A pointer on a lifting carriage shows whole turns of the drive, 2.54 mm each, over 20 turns. It needs a scale beside it.

The scale mounts on the side faces of a foot and a bridge, which lie in one plane. Heights run from the foot's lower edge. The foot's face reaches from 0 to 19 mm, the bridge's from 152.8 to 165.5 mm. Each has an M3 thread on the same upright line, at 9.5 and 159.15 mm. Between them the carriage slides past, set back 0.5 mm over a band 21 mm wide, centred on that line.

The pointer's tip travels from 87.65 to 138.45 mm, 2.25 mm to the left of the line as one faces the scale, and points right. Its shank passes 3.9 mm above the mounting plane. Foot and bridge are held apart by hardened steel rods that grow 10e-6 per kelvin, and all of it is baked at 200 °C.

Both ends are screwed down, so the strip has to grow with the rods. Over 150 mm and 180 K, 304 would outgrow them by about 0.19 mm and aluminium by 0.35 mm, and either would bow or drag on its screws. 430 grows almost as they do and doesn't rust.

The blank is cut by laser, 19.05 mm wide to pass within the 21 mm band and 165.5 mm long to reach both faces. At 3 mm thick it stays 0.9 mm under the pointer and keeps 1 mm of metal below each countersink, so the screw heads lie flush.

The laser also engraves 21 ticks, one a turn, in the same job. They are 0.2 mm wide and start where the pointer's tip ends. Every fifth is 5 mm long and the rest 3 mm, so that turns can be counted in groups.

CAD program (CadQuery, mm):

```python
"""Scale. Lies flat: x across the strip, y along it from its lower end."""

import cadquery as cq

Z_TRAVEL = 50.8
PLATE = 12.7
CLEARANCE = {3: 3.4, 4: 4.5, 5: 5.5, 6: 6.6, 8: 9.0}
FOOT_Z = 0.5
FOOT_T = 19
BRIDGE_TOP = 166
BRIDGE_Z = BRIDGE_TOP - PLATE
CARRIAGE_TOP = 94.5
CARRIAGE_Z = CARRIAGE_TOP - PLATE
CARRIAGE_MID = CARRIAGE_Z + PLATE / 2
LEAD = 2.54
SCALE_W, SCALE_T, SCALE_Y = 19.05, 3, 82
SCALE_L = BRIDGE_TOP - FOOT_Z
SCALE_SCREW_Z, SCALE_SINK_D = (FOOT_Z + FOOT_T / 2, BRIDGE_Z + PLATE / 2), 7.3
TICK_W, TICK_DEPTH, TICK_SHORT, TICK_LONG, TICK_GROUP = 0.2, 0.3, 3, 5, 5  # one tick a turn of the knob
POINTER_Y = 63.5
POINTER_D = 9.5
PIN_L = 11.5
TICK_X = POINTER_Y + POINTER_D / 2 + PIN_L - SCALE_Y
TICKS = [(CARRIAGE_MID - FOOT_Z + k * LEAD, TICK_SHORT if k % TICK_GROUP else TICK_LONG) for k in range(round(Z_TRAVEL / LEAD) + 1)]
SCALE_HOLES = [(0, z - FOOT_Z) for z in SCALE_SCREW_Z]

strip = (
    cq.Workplane("XY")
    .box(SCALE_W, SCALE_L, SCALE_T, centered=(True, False, False))
    .faces(">Z")
    .workplane(origin=(0, 0, SCALE_T))
    .pushPoints(SCALE_HOLES)
    .cskHole(CLEARANCE[3], SCALE_SINK_D, 90)
)

ticks = cq.Workplane("XY", origin=(0, 0, SCALE_T))
for y, length in TICKS:
    ticks = ticks.moveTo(TICK_X, y).rect(length, TICK_W, centered=(False, True))

result = strip.cut(ticks.extrude(-TICK_DEPTH))
```
